Please design the compound gear that drives the output wheel of a small pushing actuator. It runs loose on a fixed hardened pin, 1.0 mm across.

Along the pin, from the case's joint face (mm): the output wheel spans 0.25 to 2.65, has 28 teeth of module 0.4, shift -0.5, and lies 7.16 away. On that same axis a driving pinion spans 2.75 to 4.25, with 10 teeth of module 0.3, shift +0.5. Its own wheel, 6.0 in radius, begins at 4.25. Centres are 0.04 under nominal, pressure angle 20 degrees. The next gear on our pin begins at 4.05 and can float 0.1 further out; the output wheel can float 0.1 toward the joint. Room round the pin: radius 6.1.

Speed is about 180 rpm. The actuator is often driven against a stop, and this gear then carries 67 N mm. It must take that throughout 15,000 cycles, greased, from -10 to 45 °C. Yearly need: 200,000.

67 N mm on a pinion of 1.6 mm pitch radius is 42 N, before the mesh's own loss. On teeth 2.4 mm wide at module 0.4, with a form factor of 0.4, that is about 110 MPa, which rules out plain plastics. I use 42CrMo4, moulded from powder, sintered and hardened. At 200,000 a year that forms wheel and pinion together, where a cutter would need room to run out between them.

The wheel has 38 teeth at module 0.3 and is 1.0 mm wide. It sits 0.3 mm above the output wheel. The pinion has 8 teeth with a shift of +0.5, which thickens their roots, and these are rounded. The gear is 3.85 mm long, with 0.1 mm free at each end. The 1.04 mm bore leaves 0.78 mm of wall under the pinion's roots.

Three gates on the wheel's face fill it evenly, and lie in dimples 0.3 mm deep that keep their stubs low. The stubs must end below the face: the driving gear's wheel passes 0.3 mm over it, and end play can take all of that, as our gear can rise 0.2 mm and the driving gear sink 0.2 mm, each with its neighbour. The flat, greased faces may then brush, but a stub would catch. A torn gate can leave 0.5 mm, so the stubs are trimmed to under 0.3 mm before sintering.

The part in FreeCAD (millimetres):

```python
"""Third gear. z = 0 is the wheel's outer face, 3.95 mm from the case's joint face; the pinion points down, toward the joint."""

import FreeCAD as App
import Part
from FreeCAD import Vector
from math import acos, cos, pi, radians, sin, tan

LEAD_IN = 0.3
ARM_W = 7.2
MODULE = 0.3
LAST_MODULE = 0.4
PRESSURE_ANGLE = 20
DEDENDUM, ROOT_R, BACKLASH = 1.25, 0.35, 0.2  # in modules
PINION_FORM = (0.5, 0.9, 0)
WHEEL_FORM = (-0.5, 1, BACKLASH)
THIRD_TEETH = (38, 8)
THIRD_B = 1
OUTPUT_B = 2.4
WHEEL_GAP, END_PLAY, TOOTH_LEAD = 0.3, 0.1, 0.2
GATES = 3
GATE_R = 3.1
DIMPLE_D = 1.4
DIMPLE_DEPTH = 0.3
IDLER_PIN_D = 1
BORE_PLAY = 0.04
SIDE_PLAY = 0.15
THRUST_H = 0.15
SPLIT = ARM_W / 2 + SIDE_PLAY
OUTPUT_FACE = SPLIT + END_PLAY + THRUST_H + OUTPUT_B  # each wheel's face away from the joint face, which lies at SPLIT
THIRD_FACE = OUTPUT_FACE + WHEEL_GAP + THIRD_B


def tip_radius(teeth, form=WHEEL_FORM, module=MODULE):
    return module * (teeth / 2 + form[0] + form[1])


def root_radius(teeth, form=WHEEL_FORM, module=MODULE):
    return module * (teeth / 2 + form[0] - DEDENDUM)


def tangent_arc(start, end, tangent):
    """The arc from start to end that leaves start along the unit vector tangent."""
    chord = end - start
    reach = chord.Length
    along = chord * (1 / reach)
    middle = start + (tangent + along) * (reach / (2 * (1 + tangent.dot(along))))
    return Part.Arc(start, middle, end)


def gear_outline(teeth, form, module=MODULE, z=0, less=0):
    """Involute spur gear with rounded roots at height z, one tooth on +x; less is taken off all round, for draft."""
    shift, _, thinning = form
    angle, blend = radians(PRESSURE_ANGLE), ROOT_R * module
    base, root, tip = module * teeth / 2 * cos(angle), root_radius(teeth, form, module) - less, tip_radius(teeth, form, module) - less
    foot = (pi / 2 + 2 * shift * tan(angle) - thinning) / teeth + tan(angle) - angle - less / base
    radii = [base + (tip - base) * share for share in (0, 0.15, 0.5, 1)]
    flank = [(r, foot - tan(acos(base / r)) + acos(base / r)) for r in radii]
    toe = foot + blend / (root + blend)

    def point(r, turn):
        return Vector(r * cos(turn), r * sin(turn), z)

    curves = []
    for k in range(teeth):
        middle, following = 2 * pi * k / teeth, 2 * pi * (k + 1) / teeth
        for side in (-1, 1):
            spline = Part.BSplineCurve()
            spline.interpolate([point(r, middle + side * half) for r, half in flank])
            curves.append(spline)
            turn = middle + side * foot
            run_end = point(root + blend, turn)
            curves.append(Part.LineSegment(point(base, turn), run_end))
            curves.append(tangent_arc(run_end, point(root, middle + side * toe), Vector(-cos(turn), -sin(turn), 0)))
        curves.append(Part.Arc(*[point(tip, middle + side * flank[-1][1]) for side in (-1, 0, 1)]))
        curves.append(Part.Arc(point(root, middle + toe), point(root, (middle + following) / 2), point(root, following - toe)))
    edges = Part.sortEdges([curve.toShape() for curve in curves])[0]
    return Part.Face(Part.Wire(edges))


def lead_in(d, way, z, size=LEAD_IN):
    """The chamfer at the mouth of a bore of d, which runs up (way 1) or down (way -1) from height z."""
    return Part.makeCone(d / 2 + size, d / 2 - size / 2, 1.5 * size, Vector(0, 0, z), Vector(0, 0, way))


def tooth_lead(tip, z, size=TOOTH_LEAD):
    """The ring that chamfers the lower ends of teeth, at height z."""
    corners = [
        Vector(tip - 2 * size, 0, z - size),
        Vector(tip + size, 0, z + 2 * size),
        Vector(tip + size, 0, z - size),
    ]
    profile = Part.Face(Part.makePolygon(corners + corners[:1]))
    return profile.revolve(Vector(0, 0, 0), Vector(0, 0, 1), 360)


def gate_dimples(radius):
    """The dimples under z = 0 in which a wheel's gates tear off."""
    dimples = []
    for k in range(GATES):
        turn = pi / GATES + 2 * pi * k / GATES
        place = Vector(radius * cos(turn), radius * sin(turn), -DIMPLE_DEPTH)
        dimples.append(Part.makeCone(DIMPLE_D / 2 - DIMPLE_DEPTH / 2, DIMPLE_D / 2, DIMPLE_DEPTH, place))
    return Part.makeCompound(dimples)


teeth = THIRD_TEETH
face = THIRD_B
length = THIRD_FACE - SPLIT - END_PLAY
pin = IDLER_PIN_D
pinion_module = LAST_MODULE

dimples, ends = gate_dimples(GATE_R), tooth_lead(tip_radius(teeth[1], PINION_FORM, pinion_module), -length)
gear = gear_outline(teeth[1], PINION_FORM, pinion_module, -face).extrude(Vector(0, 0, face - length))
gear = gear.cut(ends)
gear = gear.fuse(gear_outline(teeth[0], WHEEL_FORM).extrude(Vector(0, 0, -face))).removeSplitter()
gear = gear.cut(dimples)
gear = gear.cut(Part.makeCylinder((pin + BORE_PLAY) / 2, length, Vector(0, 0, -length)))
gear = gear.cut(lead_in(pin + BORE_PLAY, 1, -length))

result = gear
Part.show(result)
```
